A robot's last joint is driven by a short shaft that links a bevel gear to a strain wave reducer. Datum: wrist centre, z forward along the shaft.

1. Bevel gear: bore 8, from z = 9 to its back at z = 23, held by an M4 set screw at z = 19. A 3 mm spacer follows.
2. Two bearings 8 × 19 × 6, at z = 26 to 32 and 44 to 50. Their outer rings are fixed 12 mm apart.
3. Wave generator: hub from z = 59 to 70, D-shaped bore, Ø8.019, with a flat 0.5 mm deep. A 9 mm spacer lies behind it. It must not creep forward.
4. The reducer's output, which turns slowly, begins at z = 73 and has a 13 mm bore. The next link is bolted to it at z = 84.
5. Torque 0.8 N m at peak, up to 5,000 rpm, in grease.
6. 400 a year.

Stress hardly matters: 0.8 N m in a flatted 8 mm shaft, taken as Ø7.5, is about 10 MPa of shear. The force on the gear's teeth, 77 N at a mean radius of 10.4 mm, acts 19 mm behind the middle of the first bearing and bends the shaft with 1.4 N m. That is about 35 MPa, still little for C45. What counts is that gear and generator run true and stay at their depth. So the shaft is C45 bright bar, turned from both ends and ground on its seats.

An 11 mm collar, 12 mm long, sits between the inner rings. It matches the spacing of the outer rings, so the bearings fix the shaft both ways. The seats are 8.009 mm, for a light press fit in the bearings; the generator slides on with 0.01 mm of clearance.

Each end has a 0.5 mm flat. One takes the gear's set screw, which then raises no burr on the seat; the other drives the D-shaped bore. A circlip groove, Ø7.6 at z = 70, stops the generator. It lies beyond the hub, where no torque passes. The shaft ends at z = 73, 64 mm long in all.

The part in build123d (millimetres):

```python
"""Gear shaft."""

import math
from types import SimpleNamespace as Sizes
from build123d import *

LEAD_IN = 0.5


def corners(x, y, at=(0, 0)):
    return [(at[0] + i * x, at[1] + j * y) for i, j in ((1, 1), (-1, 1), (-1, -1), (1, -1))]


SERVO_40 = Sizes(frame=40, length=100, flange=5, pilot=30, pilot_h=2.5, pcd=46, screw=4, shaft=8, shaft_l=25, bearing=(10, 22, 6), kg=0.6)
FLAT = 0.5
B698 = (8, 19, 6, 11.5)
MITRE = Sizes(module=1.25, teeth=20, face=6, back=23, hub=20, hub_l=8, bore=8)
FORK_SIDE = 52
SHAFT_D = 8
SHAFT_END = FORK_SIDE + SERVO_40.shaft_l
PRESS = 0.009
JOURNAL_R = (SHAFT_D + PRESS) / 2
GENERATOR_HUB, SHAFT_CLIP = (1, 12), Sizes(t=0.8, groove=7.6, w=0.9)  # the hub's ends, from its unit's input face; DIN 471 circlip ahead of it
J6_GEAR_X = 58
CARTRIDGE = Sizes(spigot=36, start=24, end=53, pcd=43, n=4, screw=3, bearings=(26, 44), clip=(20, 1.1), ring_z=28, shoulder=54, nose=32)  # each mitre gear shaft runs in one
MITRE_FLAT, J6_CLIP_Z = (9, MITRE.back), J6_GEAR_X + GENERATOR_HUB[1]
GEAR_SHAFT, CROSS_SHAFT = ([(0, MITRE_FLAT[0]), (JOURNAL_R, MITRE_FLAT[0], -LEAD_IN), (JOURNAL_R, CARTRIDGE.bearings[0] + B698[2]), (5.5, CARTRIDGE.bearings[0] + B698[2]), (5.5, CARTRIDGE.bearings[1]), (JOURNAL_R, CARTRIDGE.bearings[1]),
                            (JOURNAL_R, end, -LEAD_IN), (0, end)] for end in (J6_CLIP_Z + 3, SHAFT_END))
GEAR_SHAFT_FLATS = [MITRE_FLAT, (J6_GEAR_X + GENERATOR_HUB[0], GEAR_SHAFT[-1][1])]


def outline(points):
    """A closed outline as lines (start, end) and arcs (start, end, centre, middle). A point's third figure rounds its corner, or chamfers it if negative."""
    ends = []
    for k, (x, y, *size) in enumerate(points):
        here = Vector(x, y)
        back, ahead = ((Vector(*points[i % len(points)][:2]) - here).normalized() for i in (k - 1, k + 1))
        half, size = math.radians(back.get_angle(ahead)) / 2, size[0] if size else 0
        run = size / math.tan(half) if size > 0 else -size
        centre = here + (back + ahead).normalized() * (size / math.sin(half)) if size > 0 else None
        ends.append((here + back * run, here + ahead * run, *((centre, centre + (here - centre).normalized() * size) if size > 0 else ())))
    edges = [edge for corner, following in zip(ends, ends[1:] + ends[:1]) for edge in (corner, (corner[1], following[0]))]
    return [tuple((p.X, p.Y) for p in edge) for edge in edges if (edge[1] - edge[0]).length > 1e-6]


def shape(points, plane=Plane.XY):
    """The sketch within an outline."""
    with BuildSketch(plane) as sketch:
        with BuildLine():
            for start, end, *arc in outline(points):
                ThreePointArc(start, arc[1], end) if arc else Line(start, end)
        make_face()
    return sketch.sketch


def turned(profile, at=Pos(), mode=Mode.ADD):
    """Revolves (radius, height) about the z axis of "at"."""
    revolve(shape(profile, Plane(at * Plane.XZ.location)), Axis(at.position, at.z_axis.direction), mode=mode)


def prism(points, low, high, at=Pos(), taper=0, mode=Mode.ADD):
    """Extrudes an outline along the z axis of "at"."""
    way = at.z_axis.direction * math.copysign(1, high - low)
    face = shape(points, Plane(at * Pos(0, 0, low))).face()
    extrude(face if face.normal_at().dot(way) > 0 else -face, abs(high - low), taper=taper, mode=mode)


def flats(shaft, spans):
    """Flats on a shaft, toward +x."""
    for low, high in spans:
        prism(corners(2, shaft / 2, (shaft / 2 - FLAT + 2, 0)), low, high, mode=Mode.SUBTRACT)


def groove(d, low, w):
    """Round a shaft or spigot, down to that diameter."""
    turned(corners(2, w / 2, (d / 2 + 2, low + w / 2)), mode=Mode.SUBTRACT)


with BuildPart() as shaft:
    turned(GEAR_SHAFT)
    groove(SHAFT_CLIP.groove, J6_CLIP_Z, SHAFT_CLIP.w)
    flats(SHAFT_D, GEAR_SHAFT_FLATS)

result = shaft.part
```
